- Spaces the two decks of a drone body 28 mm apart, face to face, near nose and tail.
- Datum: the standoff's axis and its lower end.
- An M3 screw with a nylon locking patch enters each end through a 2 mm deck and reaches 4 mm inside.
- Beside the nose pair, a camera screw must pass with its key: head 3.8 mm across, its axis crossing at right angles 5 mm behind the standoff's axis.
- At the tail pair, a soft aerial base slides on from above; it will be bored to suit.
- Light, outdoors, often damp.
- 18,000 a year.

The camera screw sets the diameter. Its axis is 5 mm away and its head takes 1.9 mm, so the standoff's radius must stay under 3.1 mm. I choose 5 mm across, which leaves 0.6 mm for the head and key, and still 1 mm of wall outside the M3 thread.

It is turned from 6061-T6, which is light, holds a thread and doesn't rust. The ends are faced to 28 mm, because this length sets the decks parallel.

Each end is threaded 6 mm deep, so a screw that reaches 4 mm can't run out of thread before its head seats. The 2.5 mm tapping hole goes 7.5 mm deep to give the tap its run-out, and the middle stays solid. A 0.2 mm chamfer on the outer edges lets the aerial base slide on without being cut.

A smooth standoff would spin in the grip while a screw's locking patch drags in the thread. So the middle 10 mm, where the rod is solid, has a fine straight knurl of 30 grooves, 0.2 mm deep. They run lengthwise, so the aerial base still slides over them. Rolling a knurl lifts its crests, so the rod is turned down there first: the crests measure at most 5 mm across, and the camera screw keeps its 0.6 mm.

The part in CadQuery (millimetres):

```python
"""Long standoff, with a straight knurl to hold it by."""

import cadquery as cq

m3 = 3
gap = 28
long_post_d = 5
post_thread, post_drilled, tap_drill = 6, 7.5, 2.5
knurl_l, knurl_grooves, knurl_cut = 10, 30, 0.3  # square cuts on edge, 0.2 deep; the crests stay within long_post_d
d = long_post_d
length = gap

post = cq.Workplane("XY").circle(d / 2).extrude(length).edges("%CIRCLE").chamfer(0.2)

bore = (
    cq.Workplane("XZ")
    .polyline([
        (0, 0),
        (m3 / 2 + 0.15, 0),
        (m3 / 2, 0.15),
        (m3 / 2, post_thread),
        (tap_drill / 2, post_thread),
        (tap_drill / 2, post_drilled),
        (0, post_drilled + 0.3 * tap_drill),
    ])
    .close()
    .revolve(360, (0, 0, 0), (0, 1, 0))
)
post = post.cut(bore).cut(bore.mirror("XY", (0, 0, length / 2)))

knurl = (
    cq.Workplane("XY")
    .workplane(offset=(length - knurl_l) / 2)
    .polarArray(d / 2, 0, 360, knurl_grooves)
    .polygon(4, knurl_cut * 2**0.5)
    .extrude(knurl_l)
)

result = post.cut(knurl)
```
